This part ends a drone's tailplane on the starboard side and joins it to the fin below. Datum: trailing edge and chord plane at the tailplane's end; x forward, y outboard, z up.

- The tailplane has a symmetrical 14 % section of 270 mm chord, with a 1.2 mm skin outside it.
- Two tubes project 35 mm from it: 25 mm diameter at x 228 and 12 mm at x 122.
- The fin offers two 12 mm bosses with M5 threads at x 85 and 200, y 25, their tops at z −8.
- A connector of 14 mm diameter with an 18 mm flange points down at x 170, y 25, its flange seated at z −15.
- The elevator's 4 mm hinge rod is drawn out through the tip at x 95, z 0.

Tail load on this fin: 310 N, up or down. Outdoor use; 40 a year.

Tube sockets run along the span inside an aerofoil, and screw seats and a connector seat stand across them. Sintered nylon makes that in one piece without a tool, which suits 40 a year; paint protects it.

The tip is 60 mm long and hollow with 2 mm walls, open toward the tailplane so that the powder comes out. Two solid blocks, 39 mm long, fill the section where the load passes. Each holds one tube in a 36 mm deep socket with 0.4 mm of play for glue, and one M5 screw beside it. The tail load so goes from tube to screw within one block.

Pockets from above and below leave 16 mm of nylon under each screw head. The lower pockets, 12.5 mm wide, drop over the fin's bosses and locate the tip. A 6 mm hole through its length lets the hinge rod out.

The part in CadQuery (millimetres):

```python
"""Starboard tail tip, mirrored from the port one, so that outboard is -y in the result.

Its inner face, at y = 0, stands 0.2 off the tailplane's end; the screws and the connector so lie at y = -24.8.
"""

import math
import cadquery as cq

SKIN = 1.2
BOND = 0.2  # play of a glued seat
PRINT_PLAY = 0.3  # of a seat in a sintered piece
SEAM = 0.5  # gap where one skin passes another
RIB = 4
CLEAR = {3: 3.4, 4: 4.5, 5: 5.5, 6: 6.6, 8: 8.5}  # clearance holes
THICKNESS = 0.14
CAMBER = 0.04
PANEL_TUBE_SIZE = (12, 1)
PLUG_D = 14
PLUG_FLANGE = (18, 10)
SURFACE_CHORD = 95
ROD_WAY = 6
BOOM_Y = 825
TAIL_RISER_X = 170
TAIL_CHORD, TAIL_HALF, TAIL_TIP = 270, 800, 60
TAIL_SPAR = (228, 0)
TAIL_SPAR_SIZE = (25, 1.5)
TAIL_TUBE = (122, 0)
TAIL_SOCKET = 35
TAIL_TIP_WALL, TAIL_TIP_BLOCKS, TAIL_PLUG_Z = 2, ((76, 131), (191, 244)), -15
TAIL_BOLTS_X = (85, 200)
TAIL_BOSS = 12
TAIL_SEAT = 8


def foil_point(chord, t, thickness=THICKNESS, camber=CAMBER):
    """A point of a NACA four-digit section: t is 1 at the upper trailing edge, 0 at the nose, -1 at the lower."""
    s = t * t
    half = 5 * thickness * (0.2969 * abs(t) - 0.126 * s - 0.3516 * s ** 2 + 0.2843 * s ** 3 - 0.1036 * s ** 4)
    mean = camber * (1 - ((s - 0.4) / (0.4 if s < 0.4 else 0.6)) ** 2)
    return cq.Vector(1 - s, mean + math.copysign(half, t)) * chord


def foil_curve(chord, grow=0, thickness=THICKNESS, camber=CAMBER):
    """The section from trailing edge to trailing edge, grown outward by a skin's thickness."""
    points = []
    for k in range(14, -15, -1):
        way = (foil_point(chord, k / 14 - 0.001, thickness, camber) - foil_point(chord, k / 14 + 0.001, thickness, camber)).normalized()
        out = cq.Vector(0, 1 / way.x) if abs(k) == 14 else cq.Vector(-way.y, way.x)
        points.append(foil_point(chord, k / 14, thickness, camber) + out * grow)
    return points


def foil(plane, chord, grow=SKIN, thickness=THICKNESS, camber=CAMBER, short=0):
    """An aerofoil as a closed wire; short leaves so many points off at the trailing edge."""
    points = foil_curve(chord, grow, thickness, camber)
    points = points[short:len(points) - short]
    return cq.Workplane(plane).spline(points, parameters=list(range(len(points)))).close().val()


def span_plane(y):
    """A sketch plane across the span: sketch x forward, sketch y up."""
    return cq.Plane.named("XZ", origin=(0, y, 0))


def bores(plane, places, diameter, depth):
    """Cutters of flat-bottomed holes, from the plane against its normal."""
    return cq.Workplane(plane).pushPoints(places).circle(diameter / 2).extrude(-depth)


def tail_tip_body(wall=0):
    """The outside, or with a wall the room inside, which is open toward the skins."""
    sections = ((0, 0, THICKNESS), (TAIL_TIP - 14, 0, THICKNESS), (TAIL_TIP - 5, 6, 0.11), (TAIL_TIP, 18, 0.05))
    wires = [
        foil(span_plane(y - wall / 2), TAIL_CHORD - shorter, SKIN - wall, thickness, camber=0, short=int(wall > 0))
        for y, shorter, thickness in (sections[:-1] if wall else sections)
    ]
    return cq.Workplane(obj=cq.Solid.makeLoft(wires, True))


def make_port_tail_tip():
    """Closes the tailplane and is bolted down on the fin, where its plug meets the elevator's socket. Own y runs outboard from the skins' end."""
    fin_y = BOOM_Y - TAIL_HALF - BOND
    bolts = [(x, fin_y) for x in TAIL_BOLTS_X]

    room = tail_tip_body(TAIL_TIP_WALL)
    for back, front in TAIL_TIP_BLOCKS:  # each takes a spar and a bolt
        block = cq.Workplane("XY").box(front - back, 2 * (TAIL_SOCKET + RIB), TAIL_TIP)
        room = room.cut(block.translate(((back + front) / 2, 0, 0)))
    room = room.cut(bores(cq.Plane.named("XY", origin=(0, 0, TAIL_PLUG_Z)), [(TAIL_RISER_X, fin_y)], PLUG_FLANGE[0] + 4, 10))

    tip = tail_tip_body().cut(room)
    for middle, size in ((TAIL_SPAR, TAIL_SPAR_SIZE), (TAIL_TUBE, PANEL_TUBE_SIZE)):
        tip = tip.cut(bores(span_plane(0), [middle], size[0] + 2 * BOND, TAIL_SOCKET + 1))
    above = cq.Plane.named("XY", origin=(0, 0, 30))
    below = cq.Plane.named("XY", origin=(0, 0, -TAIL_SEAT))
    return (
        tip.cut(bores(above, bolts, CLEAR[5], 60))
        .cut(bores(above, bolts, TAIL_BOSS + SEAM, 30 - TAIL_SEAT))
        .cut(bores(below, bolts, TAIL_BOSS + SEAM, 30))
        .cut(bores(cq.Plane.named("XY"), [(TAIL_RISER_X, fin_y)], PLUG_D + PRINT_PLAY, 30))
        .cut(bores(span_plane(0), [(SURFACE_CHORD, 0)], ROD_WAY, TAIL_TIP))
    )


result = make_port_tail_tip().mirror("XZ")
```
